The touch screen of a packing machine sits in a box 139 mm wide, 129 mm high and 60 mm deep, made of a front and a back shell of 1.5 mm sheet that are open at the ends; this piece closes one end and holds the shells together. M4 screws come through the shells 7 mm in from the end: two through the front, 51.5 mm above and below the middle, and two each through top and bottom, 25 and 41 mm behind the front. The screen's body begins 17.5 mm in from the end. It has to stand finger pressure and wiping, and 150 are wanted a year.

The screws come from three directions, so the piece needs a face behind each. One sheet with three bent flanges gives them without welding: laser cut from 304 stainless, bent, then drilled and tapped, so that the threads lie true to the finished faces.

I use 2 mm sheet, not the shells' 1.5 mm, because the M4 threads are cut straight into it. That gives nearly three turns, enough for a light box, and saves loose nuts in a place that is hard to reach.

The flanges are 15 mm high, which keeps them 2.5 mm clear of the screen's body. With the holes 7 mm from the outer face, their edges lie only 1 mm beyond the bend. Holes cut in the flat want about twice the sheet's thickness there, 4 mm, and bending would pull these oval, so the laser leaves them out: they are drilled 3.3 mm in the bent flanges, then tapped M4. The flanges stop short of the corners, and each folds without meeting its neighbour. The rear edge stays flat and ends 0.3 mm before the back shell.

The part in CadQuery (millimetres):

```python
"""Case side. x runs back from the case's front, y is its height; the three flanges stand up in z."""

import cadquery as cq

SHEET = 1.5
CASE_H = 129
CASE_D = 60
CASE_SIDE_T, CASE_FLANGE, CASE_INSET, CASE_FRONT_Z, CASE_TOP_YS = 2, 15, 7, 51.5, (25, 41)

t, h, rear = CASE_SIDE_T, CASE_H / 2 - SHEET, CASE_D - SHEET - 0.3

# Sheet with the top and bottom flanges
side = (
    cq.Workplane("YZ", origin=(SHEET + 2.5 * t, 0, 0))
    .moveTo(-h, CASE_FLANGE)
    .lineTo(-h, 2 * t)
    .tangentArcPoint((2 * t - h, 0), relative=False)
    .lineTo(h - 2 * t, 0)
    .tangentArcPoint((h, 2 * t), relative=False)
    .lineTo(h, CASE_FLANGE)
    .lineTo(h - t, CASE_FLANGE)
    .lineTo(h - t, 2 * t)
    .tangentArcPoint((h - 2 * t, t), relative=False)
    .lineTo(2 * t - h, t)
    .tangentArcPoint((t - h, 2 * t), relative=False)
    .lineTo(t - h, CASE_FLANGE)
    .close()
    .extrude(rear - SHEET - 2.5 * t - 1.5)
)

# Sheet with the front flange
front = (
    cq.Workplane("XZ")
    .moveTo(SHEET, CASE_FLANGE)
    .lineTo(SHEET, 2 * t)
    .tangentArcPoint((SHEET + 2 * t, 0), relative=False)
    .lineTo(rear, 0)
    .lineTo(rear, t)
    .lineTo(SHEET + 2 * t, t)
    .tangentArcPoint((SHEET + t, 2 * t), relative=False)
    .lineTo(SHEET + t, CASE_FLANGE)
    .close()
    .extrude(h - 2.5 * t, both=True)
)

# Screw holes in the flanges
front_holes = (
    cq.Workplane("YZ", origin=(SHEET, 0, 0))
    .pushPoints([(a * CASE_FRONT_Z, CASE_INSET) for a in (-1, 1)])
    .circle(4 / 2)
    .extrude(t)
)
side_holes = (
    cq.Workplane("XZ")
    .pushPoints([(y, CASE_INSET) for y in CASE_TOP_YS])
    .circle(4 / 2)
    .extrude(h, both=True)
)

result = side.union(front).cut(front_holes).cut(side_holes)
```
